Between the torso and head of a waitress-shaped robot sits a collar that hides the neck and gives a silk scarf something to be tied round. Heights are from the torso's top.

- The torso's top is flat, about 130 mm across and 3 mm thick. Four M5 threads lie under it on an 88 mm circle round the neck tube, at 45 degrees to straight ahead; the collar's screws also hold the torso there.
- The neck tube is 32 mm across. A neck block of 70 mm diameter stands on the collar round it.
- A set screw in the block's front, 22 mm above the block's foot, must stay within reach of a straight hex key.
- The head is an egg, 256 wide and 280 long, leaning back 45 degrees. Its centre is 166 up and 11 ahead of the tube. The collar must not touch it.
- 120 a year, indoors.

The set screw decides the shape. The rim is cut on a slant of 28 degrees: in front it stands only 12 mm above the torso, so the key passes over it to the screw at 25 mm. At the back it climbs to 116 mm and hides the neck, and it still clears the head by more than 10 mm.

The collar is a cone that widens from a round foot of 116 mm to an oval rim of 222 × 252. It therefore draws off its mould easily, and I vacuum-form it from 3 mm ABS over a male mould. About 44,000 mm² of sheet in the rim's opening becomes 55,000 mm² of collar, so a mean of 2.4 mm is left. The floor touches the mould first and keeps about 2.7 mm; the wall thins to about 2.3 mm, which is enough to carry a scarf. The model shows 2.7 mm throughout. The sheet is formed past the rim and then trimmed to the slant.

The floor has a 33 mm hole for the tube and four 5.5 mm holes. It is clamped between the screw heads and the torso, and it also gives the neck block a flat seat. A 7 mm radius joins floor and wall.

The model, in build123d:

```python
"""Collar.

It is built square to its slanted rim, which is z = 0; the floor lies below, and the front is toward -x.
NECK_Z, the torso's top, and COLLAR, the rim's plane, are given in the robot's own frame, with heights from the ground.
"""

import math
from build123d import *

LOW = (Align.CENTER, Align.CENTER, Align.MIN)
CLEAR = {3: 3.4, 4: 4.5, 5: 5.5, 6: 6.6}  # clearance holes by thread
NECK_Z = 1350
COLLAR_T = 2.7
NECK_TUBE = 32
TORSO_SCREWS = 88
COLLAR = Plane((36, 0, 1414), (math.cos(math.radians(28)), 0, math.sin(math.radians(28))), (-math.sin(math.radians(28)), 0, math.cos(math.radians(28))))
COLLAR_RIM, COLLAR_FOOT = (111, 126), 58
MAST_X = 10


def sin(angle):
    return math.sin(math.radians(angle))


def cos(angle):
    return math.cos(math.radians(angle))


def circle_of(d, count=4, start=45, about=(0, 0)):
    return [(about[0] + d / 2 * cos(start + 360 * k / count), about[1] + d / 2 * sin(start + 360 * k / count)) for k in range(count)]


def rod(d, z0, z1, at=((0, 0),), mode=Mode.ADD, plane=Plane.XY):
    """Adds round bars along the plane's z to the piece that is being built."""
    with Locations(*(plane.location * Pos(x, y, z0) for x, y in at)):
        Cylinder(d / 2, z1 - z0, align=LOW, mode=mode)


def bore(d, z0, z1, at=((0, 0),), plane=Plane.XY):
    rod(d, z0, z1, at, Mode.SUBTRACT, plane)


COLLAR_SEAT = COLLAR.location.inverse() * Pos(MAST_X, 0, NECK_Z)


def collar_body(depth=0, past=6):
    """A cone from the torso's top out past the collar's slanted rim, which is z = 0."""
    foot, rim = [], []
    for angle in range(0, 360, 15):
        a, b = ([(COLLAR_SEAT * Pos(COLLAR_FOOT * cos(t), COLLAR_FOOT * sin(t))).position, Vector(COLLAR_RIM[0] * cos(t), COLLAR_RIM[1] * sin(t))] for t in (angle, angle + 1))
        line, up = a[1] - a[0], Plane(COLLAR_SEAT).z_dir
        low, high = (a[k] - (b[k] - a[k]).cross(line).normalized() * depth for k in (0, 1))
        line = high - low
        foot.append(low + line * ((depth - (low - COLLAR_SEAT.position).dot(up)) / line.dot(up)))
        rim.append(high + line * ((past - high.Z) / line.Z))
    with BuildPart() as body:
        add(Solid.make_loft([Wire([Edge.make_spline(points, periodic=True, parameters=list(range(25)))]) for points in (foot, rim)], True))
        fillet(body.faces().sort_by(SortBy.AREA)[0].edges(), 7 - depth)
    return body.part


with BuildPart() as collar:
    add(collar_body(past=1))
    add(collar_body(COLLAR_T, 2), mode=Mode.SUBTRACT)
    split(bisect_by=Plane.XY, keep=Keep.BOTTOM)
    bore(NECK_TUBE + 1, -1, COLLAR_T + 1, plane=Plane(COLLAR_SEAT))
    bore(CLEAR[5], -1, COLLAR_T + 1, circle_of(TORSO_SCREWS), Plane(COLLAR_SEAT))

result = collar.part
```
